A cleaning robot trails a wide squeegee that must swing 25 degrees each way under a lifting arm. This plate joins the two; 3,000 a year. Measure from the swing axis, y rearward, heights from the squeegee's top face, on which the plate lies. The swing pin has an M8 thread. The arm above is a channel 71 wide, whose flat sides start at height 26. An M8 screw on the arm, 40 behind the axis, steadies the plate's tilt and must stay free of side load. A centring spring's post, M4, stands at y -50. Two hand knobs with M8 studs hold the squeegee at x ±62, y 87, and it must come off rearward without tools. Two support rollers turn on M6 axles at x ±112, y 27, height -33.5. A snagged blade tip, 349 from the axis, takes 250 N, and 700 N for a moment. It is wet all day.

The swing has to end on something strong, and the tilt screw is not that. Two jaws, 56 long, are folded up beside the arm with their inner faces 52.2 mm from the centre. At 25 degrees opposite ends of both jaws meet the arm together. The screw's arc slot runs 3 degrees farther, so the screw never touches its ends.

At 250 N on the tip each jaw takes about 0.9 kN, but at one end only. The arm presses some 24 mm above the middle of the sheet, and about as much of the jaw's length carries it: 920 N × 24 mm / (24 × 5² / 6 mm³) is about 220 MPa, just under the 235 of S235. At 700 N that becomes about 620 MPa, 2.6 times the yield, so a hard snag bends a jaw as drawn. Before it is made, the steel must change to S460MC, still 5 mm thick, which folds at the same 5 mm radius: fully yielded, those 24 mm hold 460 × 5² / 4, or 2.9 kN, against the 2.6 kN of a hard snag. The jaw's end may still keep a slight bend; this has to be tested.

I cut the plate from 5 mm sheet by laser and fold it, as jaws and roller tabs then come from the same blank. It is zinc-plated after folding, against the wet. The tabs fold down and carry M6 threads for the axles. Two slots, 9 wide and open to the rear, take the knobs' studs: loosen the knobs, and the squeegee pulls away. A tongue at the front holds the spring's post.

CAD program (FreeCAD, mm):

```python
"""Swing plate. It lies on the squeegee, under the arm: a tongue for the centring spring, a slot for the stop screw, two jaws beside the arm, two tabs for the rollers.
The swing axis stands at y = 245, and z = 0 is the squeegee's top face; BAR_TOP and ROLLER_Z are heights over the floor."""

import math
import FreeCAD as App
import Part
from FreeCAD import Vector

SIDES = (1, -1)  # left, right
UP = Vector(0, 0, 1)
DOWN = Vector(0, 0, -1)
LEFT = Vector(1, 0, 0)
FRAME_T = 4
LINK_GAP = 63
SWING_Y, SWING, SWING_PLATE_T, SWING_STOP_R = 245, 25, 5, 40
SWING_JAW, SLOT_SPARE = (56, 21), 3  # length of the two jaws that end the swing on the arm's cheeks, and their height above the bend; the screw's slot runs so many degrees farther
STOP_SLOT = 8.6
SPRING_Y = (125, 195)
FRONT_ARC, REAR_ARC = (314, 1100), (354, 740)  # (y at the middle, radius) of the blades' seats
BAR_TOP = 57
KNOB_X = 62
ROLLER_D = 41
ROLLER_X = 112
ROLLER_Y = 272
BLADE_GIVE = 3
ROLLER_Z = ROLLER_D / 2 + BLADE_GIVE


def sin(a):
    return math.sin(math.radians(a))


def cos(a):
    return math.cos(math.radians(a))


def whole(half):
    """A symmetric outline from its +x half, which runs upward."""
    return [*half, *[(-p[0], *p[1:]) for p in reversed(half)]]


def corners(points):
    """Each corner (x, y, radius) of a closed outline as place, way in, way out and radius."""
    spots = [Vector(*p[:2]) for p in points]
    for k, (p, here) in enumerate(zip(points, spots)):
        yield here, (here - spots[k - 1]).normalize(), (spots[(k + 1) % len(spots)] - here).normalize(), sum(p[2:])


def strokes(points):
    """The lines and corner arcs of an outline, in order."""
    turns, edges = [], []
    for here, a, b, r in corners(points):
        half = a.getAngle(b) / 2
        reach = r * math.tan(half)
        crown = here + (b - a).normalize() * (r / math.cos(half) - r) if r else None
        turns.append((here - a * reach, crown, here + b * reach))
    for (start, crown, end), (ahead, _, _) in zip(turns, turns[1:] + turns[:1]):
        if crown is not None:
            edges.append(Part.Arc(start, crown, end).toShape())
        if (ahead - end).Length > 1e-4:
            edges.append(Part.LineSegment(end, ahead).toShape())
    return edges


def outline(points):
    return Part.Face(Part.Wire(strokes(points)))


def fold(place, along, up, leg, t):
    """A flange bent up at a radius of one thickness from a sheet whose upper face holds this place and whose edge runs along the given way.
    leg: its outline (along the edge, beyond the bend), which starts and ends at the bend."""
    x0, x1 = leg[0][0], leg[-1][0]
    edge = Part.Face(Part.makePolygon([Vector(x0, 0, 0), Vector(x1, 0, 0), Vector(x1, 0, -t), Vector(x0, 0, -t), Vector(x0, 0, 0)]))
    bend = edge.revolve(Vector(0, 0, t), LEFT, 90)
    blade = outline(leg).rotated(Vector(0, 0, 0), LEFT, 90).translated(Vector(0, t, t)).extrude(Vector(0, t, 0))
    turn = App.Rotation(along, up.cross(along), up, "ZXY")
    return bend.fuse(blade).transformed(App.Placement(place, turn).toMatrix())


def arc_slot(centre, radius, start, end, width):
    """The face of a slot along an arc, with round ends."""
    def spot(r, a):
        return centre + Vector(r * cos(a), r * sin(a), 0)

    inner, outer, middle = radius - width / 2, radius + width / 2, (start + end) / 2
    start_tip = spot(radius, start) + Vector(sin(start), -cos(start), 0) * (width / 2)
    end_tip = spot(radius, end) + Vector(-sin(end), cos(end), 0) * (width / 2)
    arcs = [
        Part.Arc(spot(outer, start), spot(outer, middle), spot(outer, end)),
        Part.Arc(spot(outer, end), end_tip, spot(inner, end)),
        Part.Arc(spot(inner, end), spot(inner, middle), spot(inner, start)),
        Part.Arc(spot(inner, start), start_tip, spot(outer, start)),
    ]
    return Part.Face(Part.Wire([arc.toShape() for arc in arcs]))


LINK_W = LINK_GAP + 2 * FRAME_T


def arc_y(arc, x):
    """The y of a blade's seat at x."""
    y, r = arc
    return y - r + math.sqrt(r ** 2 - x * x)


def bar_middle(x):
    return (arc_y(FRONT_ARC, x) + arc_y(REAR_ARC, x)) / 2


t, knob, root, (length, high) = SWING_PLATE_T, bar_middle(KNOB_X), ROLLER_X - 2 * SWING_PLATE_T, SWING_JAW
jaw = (LINK_W / 2 + length / 2 * sin(SWING)) / cos(SWING) - t  # opposite ends of both jaws meet the arm at once
front, rear = SWING_Y - length / 2, SWING_Y + length / 2
fork = [(KNOB_X + 22, knob + 14, 5), (KNOB_X + 4.5, knob + 14, 3), (KNOB_X + 4.5, knob - 4.5, 4.5), (KNOB_X - 4.5, knob - 4.5, 4.5), (KNOB_X - 4.5, knob + 14, 3), (KNOB_X - 22, knob + 14, 5), (28, 302, 12)]
jaws = [(14, front, 10), (jaw, front), (jaw, rear), (jaw - 4, rear, 2.4), (jaw - 4, rear + t, 2.4)]
wings = [(root, rear + t), (root, rear + t + 20), (root - 4, rear + t + 20, 2)]
drop, start = BAR_TOP - t - ROLLER_Z, rear + t - ROLLER_Y
tab = [(start, 0, 0), (start, 6, 4), (-12, drop - 6, 8), (-12, drop + 10, 10), (12, drop + 10, 10), (start + 20, 6, 6), (start + 20, 0, 0)]  # it rakes forward from behind the jaw

plate = outline(whole([(9, SPRING_Y[1] - 9, 8), *jaws, *wings, *fork])).extrude(Vector(0, 0, t))
slot = arc_slot(Vector(0, SWING_Y, 0), SWING_STOP_R, 90 - SWING - SLOT_SPARE, 90 + SWING + SLOT_SPARE, STOP_SLOT)
plate = plate.cut(Part.makeCylinder(4, t, Vector(0, SWING_Y, 0)))  # M8
plate = plate.cut(slot.extrude(Vector(0, 0, t)))
plate = plate.cut(Part.makeCylinder(2, t, Vector(0, SPRING_Y[1], 0)))  # M4

flanges = [fold(Vector(s * jaw, SWING_Y, t), Vector(0, -s, 0), UP, whole([(length / 2, 0), (length / 2, high, 2)]), t) for s in SIDES]
flanges += [fold(Vector(s * root, ROLLER_Y, 0), Vector(0, s, 0), DOWN, [(s * y, z, r) for y, z, r in tab], t) for s in SIDES]
part = plate.multiFuse(flanges)
for s in SIDES:
    part = part.cut(Part.makeCylinder(3, 6, Vector(s * ROLLER_X, ROLLER_Y, ROLLER_Z - BAR_TOP), Vector(-s, 0, 0)))  # M6

result = part.removeSplitter()
Part.show(result)
```
